Each of a mini quadcopter's four folding arms has this lower half, which is also its landing foot (400,000 a year). Measured from the pivot's axis and the level joint with the upper half, it turns 93° from open to folded, anticlockwise seen from above, on a 3 mm post between stops 2.57 mm off the arm's centreline, pressed by 2.7 N onto three equally spaced teeth, one opposite the open arm, between radii 2.4 and 3.6, tips at −2.35 and 4° wide, flanks 21° a millimetre, round a 4.8 mm boss that ends at −2.1. The 6 mm motor, 15.4 mm out, ends at −6.0, and its two 0.45 mm leads must reach the body through the pivot at every angle, leaving it opposite the open arm, 2.75 mm to the right of the axis as one looks out along that arm; the upper half has an 8.6 mm drum, 5.1 mm web (both hollow from the joint to at least +0.8, the drum in a ring 4.9 to 6.8 mm across, the web 2.9 mm wide), 8.3 mm pod and a barb of 4.85 mm radius, 4.0 mm wide, top at +2.9; the ground is at −14.4, with 15 N upward on landing and 20 N sideways at the motor.

The three teeth serve both end positions. Each recess in the drum's underside is 0.6 mm deep and seats a tooth at two places 27° apart, which is the teeth's 120° spacing less 93°. A tooth stands on one flank when the arm is open, and the next tooth on the other flank when it is folded.

Inside the drum a sleeve keeps the leads off the post, and a window of about 130° lets them out at every angle. They come up a duct on the pod's inner side, from a pocket under the motor's seat.

The pod tapers to a rounded 2.2 mm foot. On its outer side a loop with a crossbar 1 mm square snaps over the barb. Keys in the web and drum locate the upper half.

ABS, injection moulded, suits the springy loop. The mould reaches up through the loop's opening, so no slide is needed. The web's sides lean 3°, so a stop meets them near the joint first.

The model, in FreeCAD:

```python
"""Arm cover, along x from the pivot's axis. z = 0 is the ground; the joint with the upper half, from which the brief measures, is at z = 14.4."""

import math
import FreeCAD as App
import Part
from FreeCAD import Vector

ARM = 15.4  # fold pivot to rotor axis
FOLD = 93  # draws the pods' clips inside the 65 square in which the aircraft stows
WALL = 0.9
DRAFT = 1
BORE_DRAFT = 0.6
LEAD_IN = 0.3
INSIDE_R = 0.4
LIFT, END_PLAY = 0.45, 0.15
TEETH, TOOTH_AT, TOOTH_R, TOOTH_TIP, FLANK = 3, 180, 3.6, 2, 21  # half the tip's angle; degrees of turn for 1 of rise, a slope of 42 degrees
DRUM_D = 8.6
DRUM_Z = 11.6
POCKET_R = 0.25
POST_D = 3
RUNNING = 0.2
BOSS_D = 4.8
BOSS_TOP = 12.3
SLEEVE_D = 4.9
TRACK_D = 6.8
TRACK_Z = 13.3
DAM_FROM, DAM_TO = 30, 60  # a dam shuts the track's other side, and keys the cover to the arm so that the clip stays hooked
WINDOW_FROM = 112
WINDOW_TO = 242
ARM_SEAM = 14.4
ARM_WALL = 1.1
WEB_W = 5.1
WEB_DRAFT = 3  # of the cover's web: a stop meets it at the seam first, and bears on its whole height as it gives
POD_D = 8.3
POD_FOOT = [(3.9, 6.8), (2.5, 3.3), (2.1, 2.9)]  # radius and height, down the taper
NUB_D = 2.2
RIB_W, RIB_REACH, RIB_Z, DUCT_W = 3.2, 5.5, 6.5, 1.2  # duct for the leads on the pod's inner side
CLIP_ARC, CLIP_GAP_W, CLIP_IN, CLIP_OUT = 84, 4.2, 4.45, 5.45
CLIP_ROOT, CLIP_BAR, CLIP_TOP = 12.5, 17.4, 18.4
KEYS, KEY_L, KEY_W, KEY_TOP, KEY_PLAY = [(4.9, 1), (7.8, -1)], 1.6, 1.3, 15.1, 0.05  # x and side; they locate the cover, and the leads weave between them
MOTOR_D = 6
MOTOR_L = 14
MOTOR_TOP = 22.4
MOTOR_Z = MOTOR_TOP - MOTOR_L

UP = Vector(0, 0, 1)


def lean(height, angle=DRAFT):
    return abs(height) * math.tan(math.radians(angle))


def polar(r, angle):
    return r * math.cos(math.radians(angle)), r * math.sin(math.radians(angle))


def turned(profile, x=0, seam=0):
    """The profile (radius, z) revolved about the upright at x, from the angle of its seam."""
    points = [Vector(x, 0, 0) + Vector(*polar(r, seam), z) for r, z in profile]
    return Part.Face(Part.makePolygon(points + points[:1])).revolve(Vector(x, 0, 0), UP, 360)


def peg(d, z0, z1, x=0, taper=DRAFT, seam=0):
    """A round of diameter d at z0 that narrows by its draft toward z1."""
    return turned([(0, z0), (d / 2, z0), (d / 2 - lean(z1 - z0, taper), z1), (0, z1)], x, seam)


def drawn_in(corners, distance):
    """The counterclockwise convex outline with its sides moved inward."""
    points = [Vector(x, y, 0) for x, y in corners]
    moved = []
    for k, point in enumerate(points):
        a = (point - points[k - 1]).normalize()
        b = (points[(k + 1) % len(points)] - point).normalize()
        corner = point + (b - a) * (distance / a.cross(b).z)
        moved.append((corner.x, corner.y))
    return moved


def prism(corners, z0, z1, taper=DRAFT):
    """The outline at z0, drawn toward z1 with draft."""
    start = [Vector(x, y, z0) for x, y in corners]
    end = [Vector(x, y, z1) for x, y in drawn_in(corners, lean(z1 - z0, taper))]
    sides = [[start[k - 1], start[k], end[k], end[k - 1]] for k in range(len(corners))]
    faces = [Part.Face(Part.makePolygon(points + points[:1])) for points in [start, end] + sides]
    return Part.Solid(Part.Shell(faces))


def eased(body, z, radius=INSIDE_R):
    """The body with its edges at height z rounded."""
    return body.makeFillet(radius, [e for e in body.Edges if abs(e.CenterOfMass.z - z) < 0.01])


def rect(x0, x1, y0, y1):
    return [(x0, y0), (x1, y0), (x1, y1), (x0, y1)]


def slab(x0, x1, width, z0, z1, taper=DRAFT):
    """A block along x, centred on y = 0."""
    return prism(rect(x0, x1, -width / 2, width / 2), z0, z1, taper)


def sector(start, end, r=8):
    return [(0, 0), *(polar(r, start + (end - start) * k / 4) for k in range(5))]


def tooth(start, end, reach, z0, height):
    """A piece of face cam from the boss out to reach. Its top runs between two angles, and its flanks fall away along radii."""
    flank, steps = FLANK * height, math.ceil((end - start) / 15)
    outlines = []
    for z, a, b in ((z0, start - flank, end + flank), (z0 + height, start, end)):
        points = [Vector(*polar(r, a + (b - a) * k / steps), z) for r, order in ((2 * reach, 1), (1, -1)) for k in range(steps + 1)[::order]]
        outlines.append(Part.makePolygon(points + points[:1]))
    return Part.makeLoft(outlines, True, True).common(peg(2 * reach, z0, z0 + height, taper=3, seam=180))


def lead_track(z):
    """The ring round the sleeve and its way into the web, from the seam to z."""
    track = peg(TRACK_D, ARM_SEAM, z).fuse(slab(0, DRUM_D, WEB_W - 2 * ARM_WALL - 0.02, ARM_SEAM, z)).removeSplitter()
    return track.cut(peg(SLEEVE_D, ARM_SEAM, z, taper=-DRAFT, seam=(DAM_FROM + DAM_TO) / 2))


def web_room(x, z):
    """The hollow of the web from x to the pod, from the seam to z."""
    return eased(slab(x, ARM - POD_D / 2, WEB_W - 2 * ARM_WALL, ARM_SEAM, z), z)


def clip_loop():
    """The loop on the cover's outer side that snaps over the arm's barb."""
    loop = turned([(POD_D / 2 - 0.4, CLIP_ROOT), (CLIP_OUT, ARM_SEAM), (CLIP_OUT - 0.04, CLIP_TOP - 0.2), (CLIP_OUT - 0.2, CLIP_TOP), (CLIP_IN + LEAD_IN, CLIP_TOP),
                   (CLIP_IN, CLIP_TOP - 0.5), (CLIP_IN - 0.05, ARM_SEAM), (POD_D / 2 - 0.4, ARM_SEAM)], ARM, seam=180)
    loop = loop.common(prism(sector(-CLIP_ARC / 2, CLIP_ARC / 2), CLIP_ROOT - 1, CLIP_TOP, BORE_DRAFT).translated(Vector(ARM, 0, 0)))
    return loop.cut(slab(ARM, ARM + 6, CLIP_GAP_W, CLIP_ROOT - 1, CLIP_BAR, BORE_DRAFT))


def cover_skin():
    """The arm's cover as seen from below, solid up to its seam."""
    nub = NUB_D / 2
    profile = [(0, 0), (0, ARM_SEAM), (POD_D / 2, ARM_SEAM), *POD_FOOT, (nub + 0.05, POD_FOOT[-1][1] - 0.5), (nub, nub)]
    points = [Vector(ARM - r, 0, z) for r, z in profile]
    middle = Vector(ARM - nub * math.sqrt(0.5), 0, nub - nub * math.sqrt(0.5))
    tip = Part.Arc(points[-1], middle, points[0]).toShape()
    pod = Part.Face(Part.Wire(Part.makePolygon(points).Edges + [tip])).revolve(Vector(ARM, 0, 0), UP, 360)
    clear, seated = BOSS_D / 2 + 0.15, TOOTH_TIP - FLANK * END_PLAY  # a recess is as deep as the tooth is high, and clears its tip by the end play
    skin = eased(peg(DRUM_D, ARM_SEAM, DRUM_Z), DRUM_Z, POCKET_R)
    skin = skin.fuse([slab(0, ARM, WEB_W, ARM_SEAM, DRUM_Z, WEB_DRAFT), pod]).removeSplitter()
    skin = skin.fuse(slab(ARM - RIB_REACH, ARM, RIB_W, DRUM_Z, RIB_Z)).removeSplitter()
    skin = skin.cut(peg(2 * clear, DRUM_Z, BOSS_TOP + END_PLAY))
    # a tooth stands at one end of a recess when open, and at the other end of the next when folded
    recess = tooth(-seated, 360 / TEETH - FOLD + seated, TOOTH_R + 0.15, DRUM_Z, LIFT + END_PLAY)
    for k in range(TEETH):
        skin = skin.cut(recess.rotated(Vector(0, 0, 0), UP, TOOTH_AT + 360 / TEETH * k))
    return skin.removeSplitter()


def lead_window():
    """The gap in the drum's wall. The wall's end, which swings toward the leads in folding, is fully rounded."""
    thick, middle = (DRUM_D - TRACK_D) / 2, (DRUM_D + TRACK_D) / 4
    end = WINDOW_FROM - math.degrees(thick / 2 / middle)
    window = prism(sector(end, WINDOW_TO, 5.2), ARM_SEAM, TRACK_Z, 0)
    window = window.cut(peg(TRACK_D - 1, ARM_SEAM, TRACK_Z, taper=0))
    return window.cut(peg(thick - 0.06, ARM_SEAM, TRACK_Z, taper=0).translated(Vector(*polar(middle, end), 0)))


can, floor, seat, bore = MOTOR_D / 2, DRUM_Z + ARM_WALL, MOTOR_Z, (POST_D + RUNNING) / 2

below = Part.makePolygon([Vector(ARM - 5, -1, RIB_Z + 1.35), Vector(ARM - 1, -1, RIB_Z - 0.65), Vector(ARM - 5, -1, RIB_Z - 0.65), Vector(ARM - 5, -1, RIB_Z + 1.35)])
ramp = slab(ARM - RIB_REACH + WALL, ARM, DUCT_W + 0.15, ARM_SEAM, RIB_Z, BORE_DRAFT)
ramp = ramp.cut(Part.Face(below).extrude(Vector(0, 2, 0)))

dam = turned([(SLEEVE_D / 2 - 0.1, TRACK_Z), (TRACK_D / 2 + 0.1, TRACK_Z), (TRACK_D / 2 + 0.1, ARM_SEAM), (TRACK_D / 2 - 0.03, ARM_SEAM), (TRACK_D / 2 - 0.07, KEY_TOP),
              (SLEEVE_D / 2 + 0.07, KEY_TOP), (SLEEVE_D / 2 + 0.03, ARM_SEAM), (SLEEVE_D / 2 - 0.1, ARM_SEAM)])
dam = dam.common(prism(sector(DAM_FROM, DAM_TO), TRACK_Z, KEY_TOP))

cover = cover_skin().fuse(clip_loop()).removeSplitter()
for hollow in (lead_track(TRACK_Z), web_room(DRUM_D / 2 + 0.3, floor), ramp, lead_window()):
    cover = cover.cut(hollow)
cover = cover.cut(turned([(0, DRUM_Z), (bore, DRUM_Z), (bore, ARM_SEAM - 0.1), (bore + 0.1, ARM_SEAM), (0, ARM_SEAM)]))
cover = cover.cut(turned([(0, ARM_SEAM), (can + LEAD_IN, ARM_SEAM), (can + 0.1, ARM_SEAM - LEAD_IN), (can + 0.05, seat), (can - 0.3, seat), (can - 0.35, RIB_Z),
                          (1.5, 3.9), (0, 3.5)], ARM, seam=180))  # the motor's seat, and room for its leads
cover = cover.removeSplitter().fuse(dam).removeSplitter()
inner = WEB_W / 2 - ARM_WALL
for x, side in KEYS:
    for reach, z0, z1, taper in ((inner + 0.2, floor, ARM_SEAM, 0), (inner - KEY_PLAY, ARM_SEAM, KEY_TOP, 3)):
        key = prism(rect(x, x + KEY_L, *sorted((side * (inner - KEY_W), side * reach))), z0, z1, taper)
        cover = cover.fuse(key).removeSplitter()

result = cover
Part.show(result)
```
